We need the left wall of a combat robot's welded body, one a year. Datum: x forward from the wheel axis, y up from the floor, before the body leans 4° nose down.

It joins these plates:
- top, 3 mm, upper face y = 189, x = 2 to 374, with 14 mm tabs at x = 65, 140, 215, 290
- nose, falling 39° from (376, 189) for 132 mm
- rear, from (-29, 87) to (-33, 150)
- axle support, underside y = 111, from x = 355 forward

Also:
- motor bracket: M6 bolts at x = 199 and 251, y = 111.7 and 141.3; the wall sets their height
- side pod: M3 screws at x = -0.5 and 134.5, y = 112.5 and 162.5
- grommet for a 16 mm hole at (113, 148)
- lock guide, 12 mm, at (389, 102)

Belly covers end at y = 87 or just below. A blade spins with its top at y = 70. A full hit puts 22.7 kN into the body. Mass is very tight.

The wall closes one side of the body and places most of what bolts to it. It is 3 mm titanium grade 2, laser-cut flat, which suits a single piece and welds to its neighbours. Grade 2 may keep some twist after a full hit; that is accepted for now.

Notches 14.2 mm long take the top plate's tabs with 0.2 mm of play, so the plates locate each other for welding. The bracket's bolts sit at the inner ends of four upright slots, 6.6 mm wide, which fixes the bracket's height.

The lower slots end at y = 93. A belly edge at 87 would leave 6 mm under them, so a lobe drops to 81 and doubles that. It still clears the blade by 11 mm. The lock guide's hole is 12.2 mm. The pod's four M3 threads are tapped straight into the sheet, six turns each. The nose tip is rounded to 4 mm.

CAD program (FreeCAD, mm):

```python
"""Left wall: the plain side wall, with a hole for the lock pin's guide."""

import math
import FreeCAD as App
import Part
from FreeCAD import Vector

WHEEL_D = 65
WHEEL_R = WHEEL_D / 2
LEAN = 4  # the body leans nose down about the wheel axis; its sizes are given before that lean
SHEET = 3
CLEAR = {3: 3.4, 4: 4.5, 5: 5.5, 6: 6.6, 8: 9, 12: 13}  # clearance holes
TOP_Z, BELLY_Z, SKIRT_Z, CHIN_Z = 189, 87, 81, 84
TOP_REAR, TOP_FRONT = 2, 376
SHOULDER_X, SHOULDER_Z = -30, 150  # where the sloping rear opening ends
SKIRT_REAR, SKIRT_FRONT, CHIN_X = 194, 256, 325  # the skirt is the lobe under the motor slots
NOSE_ANGLE = 39
CHIN_ANGLE = 5
NOSE_TIP_R = 4
TAB_X, TAB_PITCH, TABS, TAB_L, TAB_PLAY = 65, 75, 4, 14, 0.2  # tabs locate the top plate for welding
MOTOR_SLOT_X, MOTOR_SLOT_Z = 225, 126.5
MOTOR_SLOT_DX, MOTOR_SLOT_DZ, MOTOR_SLOT_L = 52, 45, 22
WIRE_HOLE_X, WIRE_HOLE_Z, WIRE_HOLE_D = 113, 148, 16
AXLE_X = 389
TUBE_PLAY = 0.2
COVER_WALL = 3.2
BLOCK_W = 44
STRIP_X = -BLOCK_W / 2 - COVER_WALL  # the rear plate's rear face, once the body leans
LOCK_Z = 102
GUIDE_D = 12
POD_X = 67
POD_Z = 137.5
POD_SCREW_DX = 135
POD_SCREW_DZ = 50
SIDES = (-1, 1)  # the signs of a pattern's offsets


def cos(degrees):
    return math.cos(math.radians(degrees))


def tan(degrees):
    return math.tan(math.radians(degrees))


def grid(dx, dy, x=0, y=0):
    """The four corners of a hole pattern about x, y."""
    return [(x + i * dx / 2, y + j * dy / 2) for i in SIDES for j in SIDES]


def round_bar(d, z0, z1, x, y):
    """A cylinder from z0 to z1, at x, y."""
    return Part.makeCylinder(d / 2, z1 - z0, Vector(x, y, z0))


def upright_slot(length, d, x, y):
    """A sheet-thick slot along y, centred on x, y; length is overall."""
    r = d / 2
    h = length / 2 - r
    a, b = Vector(x + r, y - h, 0), Vector(x + r, y + h, 0)
    c, e = Vector(x - r, y + h, 0), Vector(x - r, y - h, 0)
    wire = Part.Wire([
        Part.LineSegment(a, b).toShape(),
        Part.Arc(b, Vector(x, y + h + r, 0), c).toShape(),
        Part.LineSegment(c, e).toShape(),
        Part.Arc(e, Vector(x, y - h - r, 0), a).toShape(),
    ])
    return Part.Face(wire).extrude(Vector(0, 0, SHEET))


TAB_XS = [TAB_X + k * TAB_PITCH for k in range(TABS)]
POD_SCREWS = grid(POD_SCREW_DX, POD_SCREW_DZ)


def make_side_wall():
    """Flat: x along the body, y its height."""
    def rear_x(z):  # the rear edge stands upright when the body leans
        return STRIP_X / cos(LEAN) - (z - WHEEL_R) * tan(LEAN)

    tip_x = (TOP_Z - CHIN_Z + TOP_FRONT * tan(NOSE_ANGLE) + CHIN_X * tan(CHIN_ANGLE)) / (tan(NOSE_ANGLE) + tan(CHIN_ANGLE))
    tip = (tip_x, CHIN_Z + (tip_x - CHIN_X) * tan(CHIN_ANGLE))
    skirt = [(SKIRT_REAR - (BELLY_Z - SKIRT_Z), BELLY_Z), (SKIRT_REAR, SKIRT_Z), (SKIRT_FRONT, SKIRT_Z), (SKIRT_FRONT + (CHIN_Z - SKIRT_Z), CHIN_Z)]
    points = [(rear_x(BELLY_Z), BELLY_Z), *skirt, (CHIN_X, CHIN_Z), tip,
              (TOP_FRONT, TOP_Z), (TOP_REAR, TOP_Z), (SHOULDER_X, SHOULDER_Z), (rear_x(SHOULDER_Z), SHOULDER_Z)]
    outline = Part.makePolygon([Vector(x, y, 0) for x, y in points + points[:1]])
    wall = Part.Face(outline).extrude(Vector(0, 0, SHEET))
    tip_middle = Vector(*tip, SHEET / 2)
    wall = wall.makeFillet(NOSE_TIP_R, [e for e in wall.Edges if e.CenterOfMass.distanceToPoint(tip_middle) < 0.001])

    tab_l = TAB_L + TAB_PLAY
    cuts = [Part.makeBox(tab_l, 2 * SHEET, SHEET, Vector(x - tab_l / 2, TOP_Z - SHEET, 0)) for x in TAB_XS]
    cuts += [upright_slot(MOTOR_SLOT_L, CLEAR[6], x, y)
             for x, y in grid(MOTOR_SLOT_DX, MOTOR_SLOT_DZ, MOTOR_SLOT_X, MOTOR_SLOT_Z)]
    cuts.append(round_bar(WIRE_HOLE_D, 0, SHEET, WIRE_HOLE_X, WIRE_HOLE_Z))
    cuts += [round_bar(3, 0, SHEET, POD_X + x, POD_Z + y) for x, y in POD_SCREWS]  # M3
    return wall.cut(cuts)


plain = make_side_wall()
result = plain.cut(round_bar(GUIDE_D + TUBE_PLAY, 0, SHEET, AXLE_X, LOCK_Z))
Part.show(result)
```
